Closing the outer side of a small air turbine, this lid holds one rotor bearing and lets used air out. Z is the rotor axis, with the housing's far face at 0. The lid sits on a casing ring whose face is at Z 32 and whose bore is 60 mm; four M5 bolts on a 90 mm circle, the first at 30° from X, clamp it. Discs of 50 mm end at Z 23.9. Above them turn a 30.7 mm flange up to Z 26.4 and a nut up to Z 29.4. A 683 bearing, 7 mm outside, lies at Z 30.4 to 33.4 and must locate the rotor against a 3.3 N spring. Air leaks past the flange must stay small without rubbing. The air is wet, at up to 6 kPa, and enters by a 40 mm² nozzle. The lid comes off for washing. Yearly quantity: 20.

The bearing must be true to the casing, and that rules the design. The lid is printed in ABS on its outer face; then spigot, clamping face, flange bore and bearing seat are machined in one clamping. The spigot is 59.96 mm, 0.04 mm under the casing's bore.

It reaches down to Z 24.9, 1 mm above the discs, so it also forms the chamber's roof. A 31 mm room in it surrounds the flange with 0.15 mm all round, which restricts the leak without touching.

The bearing is pressed into a 6.97 mm seat. The seat is blind, with 1.3 mm of plastic above its relief, so the bearing is covered from outside and the spring has a firm stop to push against.

Four 6 mm holes at 9 mm radius let the air out. Their 113 mm² is nearly three times the nozzle's area, and 2.5 mm of wall remains between them and the seat. Air pressure lifts the lid with at most 0.006 × 2,827 = 17 N, which is little for four M5 bolts.

CAD program (CadQuery, mm):

```python
"""Upper lid."""

import math
import cadquery as cq

SMALL_BEARING = (3, 7, 3, 4.3)
SMALL_RELIEF = 5.5
RELIEF_DEPTH = 0.3
BREAK = 0.2
HOUSING_D, HOUSING_H, FLANGE_T = 76, 35, 3
LUG_PCD = 90
LUG_D = 11.5
LUG_ANGLE = 30
LUG_ROOT = (30, 11)
BOLT_HOLE = 5.5
PLENUM_D, CHAMBER_Z = 60, 14.5  # the plenum that fits this housing
SPIGOT_D, SPIGOT_LEAD = PLENUM_D - 0.04, 0.5  # both spigots are machined with their bearing seats and share one bore: the bearings stay within 7 minutes of arc
DISC_T = 0.8
DISCS = 9
DISC_GAP = 0.2
STACK_H = DISCS * DISC_T + (DISCS - 1) * DISC_GAP
SIDE_GAPS = (0.6, 1)  # under and over the stack: sheet that is 8% over still leaves 0.4
STACK_Z = CHAMBER_Z + SIDE_GAPS[0]
STACK_TOP = STACK_Z + STACK_H
CHAMBER_TOP = STACK_TOP + SIDE_GAPS[1]
EXHAUST_D, EXHAUST_R, EXHAUST_ROOM_D, EXHAUST_ROOM_Z = (4.5, 6), 9, 31, (10, 30.4)  # in the lower lid and in the upper one
UPPER_SEAT = (SMALL_BEARING[1] - 0.03, SMALL_BEARING[2])


def bored(steps, z, lead=BREAK):
    """A hole to subtract, up from z: steps of (diameter, depth) and a lead-in."""
    r, top = steps[0][0] / 2, lead
    profile = [(0, z), (r + lead, z)]
    for d, depth in steps:
        profile += [(d / 2, z + top), (d / 2, z + depth)]
        top = depth
    profile.append((0, z + top))
    return cq.Workplane("XZ").polyline(profile).close().revolve(360, (0, 0), (0, 1))


def housing_flange():
    """The flange with its four lugs, their sides tangent to the root and tip circles."""
    tip_x, tip_r = LUG_PCD / 2, LUG_D / 2
    root_x, root_r = LUG_ROOT
    c = (root_r - tip_r) / (tip_x - root_x)
    s = math.sqrt(1 - c**2)
    lug = (
        cq.Workplane("XY")
        .moveTo(root_x + root_r * c, -root_r * s)
        .lineTo(tip_x + tip_r * c, -tip_r * s)
        .threePointArc((tip_x + tip_r, 0), (tip_x + tip_r * c, tip_r * s))
        .lineTo(root_x + root_r * c, root_r * s)
        .close()
        .extrude(FLANGE_T)
    )
    flange = cq.Workplane("XY").circle(HOUSING_D / 2).extrude(FLANGE_T)
    for k in range(4):
        flange = flange.union(lug.rotate((0, 0, 0), (0, 0, 1), 90 * k))
    flange = (
        flange.edges("|Z")
        .filter(lambda e: abs(math.hypot(e.Center().x, e.Center().y) - HOUSING_D / 2) < 0.01)
        .fillet(2)
    )
    return flange.rotate((0, 0, 0), (0, 0, 1), LUG_ANGLE)


spigot = (
    cq.Workplane("XY", origin=(0, 0, CHAMBER_TOP))
    .circle(SPIGOT_D / 2)
    .extrude(HOUSING_H - 1 - CHAMBER_TOP)
    .faces("<Z")
    .edges()
    .chamfer(SPIGOT_LEAD)
)

lid = (
    housing_flange()
    .translate((0, 0, HOUSING_H - FLANGE_T))
    .faces("|Z")
    .edges()
    .chamfer(0.4)
    .union(spigot)
    .cut(bored([(EXHAUST_ROOM_D, EXHAUST_ROOM_Z[1] - CHAMBER_TOP)], CHAMBER_TOP))
    .cut(bored([UPPER_SEAT, (SMALL_RELIEF, UPPER_SEAT[1] + RELIEF_DEPTH)], EXHAUST_ROOM_Z[1]))
    .faces(">Z")
    .workplane(origin=(0, 0, HOUSING_H))
    .polarArray(EXHAUST_R, LUG_ANGLE, 360, 4)
    .hole(EXHAUST_D[1])
    .faces(">Z")
    .workplane(origin=(0, 0, HOUSING_H))
    .polarArray(LUG_PCD / 2, LUG_ANGLE, 360, 4)
    .hole(BOLT_HOLE)
)

result = lid
```
